- First reduction in a blind drive: takes the worm's motion and passes it to the next gear.
- Datum: its pin's axis, z from the housing's back.
- Pin: steel, 2.5 mm, fixed. The bosses round it, 5 mm across, end at z 9.4 below and z 18.05 above.
- Worm: brass, single start, right-handed, module 0.5, pitch diameter 6, lead 1.576; its axis lies at z 17.8, 12.03 mm away. Ratio 36:1.
- Next gear: acetal, 26 teeth, module 0.8, 20 degrees, shift -0.3, z 9.8 to 14.7, centres 14.8 mm apart, ratio 26:11.
- Chamber at the worm's height: 20 mm across, roof at z 21.7.
- 0.1 N m at 180 rpm, 2 minutes in 20; 0.25 N m standing still. Greased.
- The shop's moulds open straight and can't unscrew a part.
- 50,000 a year.

The worm slides on these teeth at about 2 m/s (6 mm across at 6,500 rpm), so I want a tough plastic that runs well on greased brass: PA6.

A 4.78 degree worm needs helical teeth, and a straight-opening mould can't release them. The blank is moulded with a plain rim and its 36 teeth are hobbed. The 11-tooth pinion below is straight, so it comes finished from the same mould, in one piece with the wheel and with no joint to slip. Its profile is shifted by +0.3, which suits the mating gear and thickens the roots; 2.3 mm of wall remains round the bore.

The wheel's face is 4.5 mm wide, centred on the worm. Its top is hollowed 13 mm across down to a 2.3 mm web, so the upper boss can reach in and hold the pin near the load. The bore is 2.65 mm for a free fit on the pin, and each end has 0.2 mm of play.

CAD program (CadQuery, mm):

```python
"""Worm wheel. Helical wheel and first pinion in one."""

from math import acos, asin, atan, cos, degrees, pi, radians, sin, tan
import cadquery as cq

FRONT_DRAFT = 3
LEAD_IN = 0.3
PRESSURE_ANGLE, SHIFT, BACKLASH, ROOT_FILLET = 20, 0.3, 0.08, 0.35  # the fillet is in modules
MID_MODULE = 0.8
MID_PINION = 11
WORM_MODULE = 0.5
WHEEL_TEETH = 36
WHEEL_BACKLASH = 0.04
LEAD_ANGLE = 4.78
WORM_LEAD = round(pi * WORM_MODULE / cos(radians(LEAD_ANGLE)), 3)
WHEEL_R = WHEEL_TEETH * WORM_LEAD / (2 * pi)
MOTOR_Z = 17.8
MID_Z = 9.8
WHEEL_FACE, WHEEL_RIM_D, WHEEL_WEB = 4.5, 13, 2.3
WHEEL_Z, WHEEL_FOOT = MOTOR_Z - WHEEL_FACE / 2, MID_Z - 0.2
PIN_BORE = 2.65


def gear_outline(plane, module, teeth, shift=0.0, helix=0.0, backlash=BACKLASH):
    """Involute teeth with rounded roots, one of them centred on +x."""
    involute = lambda angle: tan(angle) - angle
    pressure = atan(tan(radians(PRESSURE_ANGLE)) / cos(radians(helix)))
    pitch = module * teeth / 2 / cos(radians(helix))
    base, tip, root = pitch * cos(pressure), pitch + module * (1 + shift), pitch - module * (1.25 - shift)
    half = (pi / 2 + 2 * shift * tan(radians(PRESSURE_ANGLE))) / teeth - backlash / (2 * pitch) + involute(pressure)
    # the fillet touches the root circle, and the involute or the radial line under it
    rho = ROOT_FILLET * module
    centre = root + rho
    undercut = centre**2 - rho**2 < base**2
    if undercut:
        start, toe = (centre**2 - rho**2) ** 0.5, half + asin(rho / centre)
    else:
        start, toe = (base**2 + ((centre**2 - base**2) ** 0.5 - rho) ** 2) ** 0.5, half + rho / base - involute(acos(base / centre))
    low = max(base, start)
    flank = [(r, half - involute(acos(base / r))) for r in (low + (tip - low) * k / 4 for k in range(5))]
    polar = lambda r, angle: (r * cos(angle), r * sin(angle))
    step, foot, crest = 2 * pi / teeth, flank[0][1], flank[-1][1]
    outline = plane.moveTo(*polar(root, -toe))
    for k in range(teeth):
        mid = k * step
        outline = outline.radiusArc(polar(start, mid - foot), rho)
        if undercut:
            outline = outline.lineTo(*polar(base, mid - foot))
        outline = (
            outline.spline([polar(r, mid - angle) for r, angle in flank[1:]], includeCurrent=True)
            .threePointArc(polar(tip, mid), polar(tip, mid + crest))
            .spline([polar(r, mid + angle) for r, angle in flank[-2::-1]], includeCurrent=True)
        )
        if undercut:
            outline = outline.lineTo(*polar(start, mid + foot))
        outline = outline.radiusArc(polar(root, mid + toe), rho).threePointArc(
            polar(root, mid + step / 2), polar(root, mid + step - toe)
        )
    return outline.close()


# The helical teeth are hobbed, since the moulds here pull straight and can't turn them out
twist = degrees(WHEEL_FACE / 2 * tan(radians(LEAD_ANGLE)) / WHEEL_R)
base_plane = cq.Workplane("XY", origin=(0, 0, WHEEL_Z))
wheel = gear_outline(
    base_plane.transformed(rotate=(0, 0, -twist)), WORM_MODULE, WHEEL_TEETH, helix=LEAD_ANGLE, backlash=WHEEL_BACKLASH
).twistExtrude(WHEEL_FACE, 2 * twist)

pinion = gear_outline(
    cq.Workplane("XY", origin=(0, 0, WHEEL_Z)), MID_MODULE, MID_PINION, SHIFT
).extrude(WHEEL_FOOT - WHEEL_Z)

# Pin bore with its lead-in, opening into the drafted recess in the front
top, web = WHEEL_Z + WHEEL_FACE, WHEEL_Z + WHEEL_WEB
bore = (
    cq.Workplane("XZ")
    .polyline([
        (0, WHEEL_FOOT),
        (PIN_BORE / 2 + LEAD_IN, WHEEL_FOOT),
        (PIN_BORE / 2, WHEEL_FOOT + LEAD_IN),
        (PIN_BORE / 2, web),
        (WHEEL_RIM_D / 2 - (top - web) * tan(radians(FRONT_DRAFT)), web),
        (WHEEL_RIM_D / 2, top),
        (0, top),
    ])
    .close()
    .revolve(360, (0, 0), (0, 1))
)

result = wheel.union(pinion).cut(bore)
```
